We need the tail-end bracket of a fan motor, 500,000 a year. It holds the rear bearing and one mounting grommet, and takes the two screws that clamp the motor.

Heights run outward from mid-stack. The core's face is at 5, with 5.6 mm holes 24 mm either side of the shaft; 3.5 mm tapping screws come through them, their tips reaching 15. The bush is a ball of 4.5 mm radius centred at 14 that must tilt freely. A felt ring, 17.2 mm across, fills 12 to 16 round it; a 0.15 mm spring and 1.5 mm cap, both 19 mm across, close the oil space permanently. The 3.17 mm shaft ends at 24. The grommet takes a hexagon 8 mm across flats, from 20.5 to 29.5.

On the coil side a live board, from 7.5 to 9.1 with wire tails to 10.3, reaches in towards the 25 mm rotor. There is no earth. Fitting the blade pushes the bush outward with 40 N. Expect frost and -30 °C.

A live board runs under this bracket, so it is PBT-GF30 V0, moulded along the shaft.

The 40 N presses the bush into its spherical seat over about 20 mm², or 2 MPa. If the motor is held by its core, each ear takes 20 N at 6 mm; its 10.6 x 3 mm floor sees 7.5 MPa before the ribs help.

Each ear carries a 7 mm boss up to 15.5, tied to cup and ribs by webs. Its pilot hole tapers from 2.9 to 2.75 mm, and the screw cuts its own thread over about 7 mm, not counting its point, so no nuts or inserts are needed. Hollow 5.4 mm pegs locate in the core.

On the coil side the cup's skirt is cut away up to 10.8, which clears the wire tails by 0.5 mm. The nose is cored from inside and keeps a 1.5 mm end wall, which holds oil in and water out. Felt, spring and cap lie in a stepped well whose collar is staked over them by heat.

The part in CadQuery (millimetres):

```python
"""Rear bracket."""

from math import cos, radians, sin, sqrt, tan
import cadquery as cq

DRAFT, WALL, ROOT_R = 0.5, 1.5, 0.5
SHEET, SHEETS = 0.5, 20  # the press gauges the strip and counts sheets, which holds a stack to +-0.25
FACE = SHEET * SHEETS / 2
CORE_W = 60
SCREW_Y = 24
BUSH_Z = 14
BALL_R = 4.5
BUSH_L = 6.4
WICK_T = 4
WELL_D = 17.6
WELL_OUT = 21.2
SEAT_D = 10.4
WELL_Z = BUSH_Z - WICK_T / 2
SPRING_T = 0.15
CAP_T = 1.5
CAP_Z = WELL_Z - SPRING_T - CAP_T
COLLAR_D, COLLAR_PROUD, LIP_T = 19.2, 1.5, 0.8  # spring and cap lie in the oil well's collar, whose end is staked over them
RIM_Z, RIM_R, SHOULDER_Z, CROWN_Z, CROWN_R, CROWN_EDGE = 8, 19.5, 15, 20.5, 17.5, 1
SLOPE_H = 1.2  # the shoulder rises to the crown
NOSE_AF, NOSE_H, NOSE_HOLE, NOSE_FOOT = 8, 9, 5, 0.8  # for the mounting grommets
EAR_W = 10.6
EAR_R = 29.5
RIB = 1
RIB_Z = 19
FLOOR_Z = RIM_Z
PEG_D, PEG_L, SCREW_CLEAR = 5.4, 2, 3.8  # hollow pegs centre the brackets on the core
BOSS_D, BOSS_Z, SCREW_PILOT, REAR_EAR_Z, REAR_TOE_Z = 7, 15.5, 2.75, 9, 12.5
BOARD_TOP = -7.5
BOARD_T = 1.6
TAIL = 1.2
BOARD_Z = BOARD_TOP - BOARD_T
HOLDER_FRONT = -13.2
SCREWS = [(0, -SCREW_Y), (0, SCREW_Y)]


def lean(height):
    """How far a drafted wall leans over that height."""
    return height * tan(radians(DRAFT))


def ball(height):
    """The bush's radius at that height from its middle."""
    return sqrt(BALL_R**2 - height**2)


def cup_room(staked=False):
    """The hollow of a bracket, round its oil well and the bush's spherical seat."""
    roof, skirt, crown = CROWN_Z - WALL, RIM_R - WALL, CROWN_R - WALL
    seat_z, well, collar, deep = WELL_Z + WICK_T, WELL_OUT / 2, COLLAR_D / 2, lean(roof - CAP_Z)
    low, high = seat_z - BUSH_Z, BUSH_L / 2 + 0.2
    middle = (low + high) / 2
    lip, pole = (ball(low), seat_z), (ball(high), BUSH_Z + high)
    if staked:
        end = [(well, CAP_Z - LIP_T), (WELL_D / 2, CAP_Z - LIP_T), (WELL_D / 2, CAP_Z)]
    else:
        end = [(well - deep / 2, CAP_Z - COLLAR_PROUD), (collar + deep, CAP_Z - COLLAR_PROUD)]
    return (
        cq.Workplane("XZ")
        .polyline([pole, (NOSE_HOLE / 2 - lean(NOSE_H + 3), roof - 1), (0, roof - 1), (0, 0), (skirt + lean(RIM_Z), 0),
                   (skirt - lean(SHOULDER_Z - RIM_Z), SHOULDER_Z - 0.9), (crown, SHOULDER_Z + SLOPE_H - 0.9), (crown - deep, roof),
                   (well + 2 * deep, roof), (well, CAP_Z), *end, (collar + deep / 2, CAP_Z), (collar, WELL_Z), (WELL_D / 2, WELL_Z),
                   (WELL_D / 2 - deep, roof), (SEAT_D / 2 + deep, roof), (SEAT_D / 2, seat_z), lip])
        .threePointArc((ball(middle), BUSH_Z + middle), pole)
        .close()
        .revolve(360, (0, 0), (0, 1))
        .edges(">Z and %CIRCLE")
        .fillet(ROOT_R)
    )


def tongue(z, width, start, radius):
    """The outline of an ear at that height, from start to its round end."""
    side = width / 2
    corner = sqrt(radius**2 - side**2)
    return (
        cq.Workplane("XY", origin=(0, 0, z))
        .moveTo(-side, start)
        .lineTo(side, start)
        .lineTo(side, corner)
        .threePointArc((0, radius), (-side, corner))
        .close()
    )


def hexagon(z, flat):
    """The nose's section at that height, with rounded corners."""
    radius = flat / cos(radians(30))
    corners = [(radius * cos(radians(a)), radius * sin(radians(a)), z) for a in range(30, 390, 60)]
    wire = cq.Wire.makePolygon([cq.Vector(*c) for c in corners], close=True)
    return wire.fillet2D(0.5, wire.Vertices())


def bracket(ear_z, toe_z, staked):
    """What both brackets share: the stepped cup, the hexagonal nose, two ribbed ears and their pegs."""
    nose = NOSE_AF / 2
    # the ribs fall from the crown to the end wall
    slope = (
        cq.Workplane("YZ")
        .polyline([(CROWN_R - 1, RIB_Z), (EAR_R - 2.2, toe_z), (EAR_R - 2, ear_z), (EAR_R, ear_z), (EAR_R, RIB_Z)])
        .close()
        .extrude(EAR_W, both=True)
    )
    ear = (
        tongue(FACE, EAR_W, CROWN_R - 2, EAR_R)
        .extrude(RIB_Z - FACE, taper=DRAFT)
        .cut(slope)
        .cut(tongue(FLOOR_Z, EAR_W - 2 * RIB, 0, EAR_R - WALL).extrude(CROWN_Z, taper=-DRAFT))
    )
    cup = (
        cq.Workplane("XZ")
        .polyline([(0, RIM_Z), (RIM_R, RIM_Z), (RIM_R - lean(SHOULDER_Z - RIM_Z), SHOULDER_Z),
                   (CROWN_R + lean(CROWN_Z - SHOULDER_Z), SHOULDER_Z + SLOPE_H), (CROWN_R, CROWN_Z), (0, CROWN_Z)])
        .close()
        .revolve(360, (0, 0), (0, 1))
        .edges("%CIRCLE")
        .edges(">Z or >>Z[-3]")  # the crown's edge and the shoulder's
        .fillet(CROWN_EDGE)
    )
    sections = [
        hexagon(CROWN_Z + height, flat)
        for height, flat in ((0, nose + NOSE_FOOT), (NOSE_FOOT, nose + lean(NOSE_H)), (NOSE_H - 0.3, nose), (NOSE_H, nose - 0.3))
    ]
    pegs = cq.Workplane("XY", origin=(0, 0, FACE)).pushPoints(SCREWS).circle(PEG_D / 2).extrude(-PEG_L)
    return (
        cup.union(ear)
        .union(ear.rotate((0, 0, 0), (0, 0, 1), 180))
        .union(cq.Workplane(obj=cq.Solid.makeLoft(sections, True)))
        .cut(cup_room(staked))
        .union(pegs)
    )


def board_gap():
    """Where the board's arm passes under the rear cup's skirt."""
    return cq.Workplane("XY", origin=(HOLDER_FRONT + 1 - RIM_R, 0, FACE)).box(
        RIM_R, CORE_W, TAIL + 0.5 - BOARD_Z - FACE, centered=(False, True, False)
    )


def screw_cones(z, bottom, top, height):
    """A cone on the axis of each screw."""
    cone = cq.Solid.makeCone(bottom, top, height)
    return cq.Workplane("XY", origin=(0, 0, z)).pushPoints(SCREWS).eachpoint(lambda loc: cone.moved(loc), True)


def pilot_holes():
    clear = cq.Workplane("XY", origin=(0, 0, FACE)).pushPoints(SCREWS).circle(SCREW_CLEAR / 2).extrude(-PEG_L)
    return clear.union(screw_cones(FACE, SCREW_PILOT / 2 + lean(BOSS_Z - FACE), SCREW_PILOT / 2, BOSS_Z - FACE))


def blind_nose():
    """The rear nose is cored from inside, and its shut end keeps oil in and water out."""
    mouth = NOSE_HOLE / 2 - lean(NOSE_H + 3)
    foot = CROWN_Z + NOSE_H - WALL - (NOSE_H + 1)
    return cq.Workplane(obj=cq.Solid.makeCone(mouth, mouth - lean(NOSE_H + 1), NOSE_H + 1, cq.Vector(0, 0, foot)))


staked = True

bosses = screw_cones(FLOOR_Z, BOSS_D / 2 + lean(BOSS_Z - FLOOR_Z), BOSS_D / 2, BOSS_Z - FLOOR_Z)

# webs tie each boss to the cup and the ribs
arm = (EAR_W - RIB) / 2
web = (
    cq.Workplane("XY", origin=(0, 0, FLOOR_Z))
    .polyline([(-WALL / 2, RIM_R - 0.5), (WALL / 2, RIM_R - 0.5), (WALL / 2, SCREW_Y - WALL), (arm, SCREW_Y - WALL),
               (arm, SCREW_Y + WALL), (-arm, SCREW_Y + WALL), (-arm, SCREW_Y - WALL), (-WALL / 2, SCREW_Y - WALL)])
    .close()
    .extrude(REAR_TOE_Z + 1 - FLOOR_Z, taper=DRAFT)
)

result = (
    bracket(REAR_EAR_Z, REAR_TOE_Z, staked)
    .union(bosses)
    .union(web)
    .union(web.rotate((0, 0, 0), (0, 0, 1), 180))
    .cut(pilot_holes())
    .cut(blind_nose())
    .cut(board_gap())
)
```
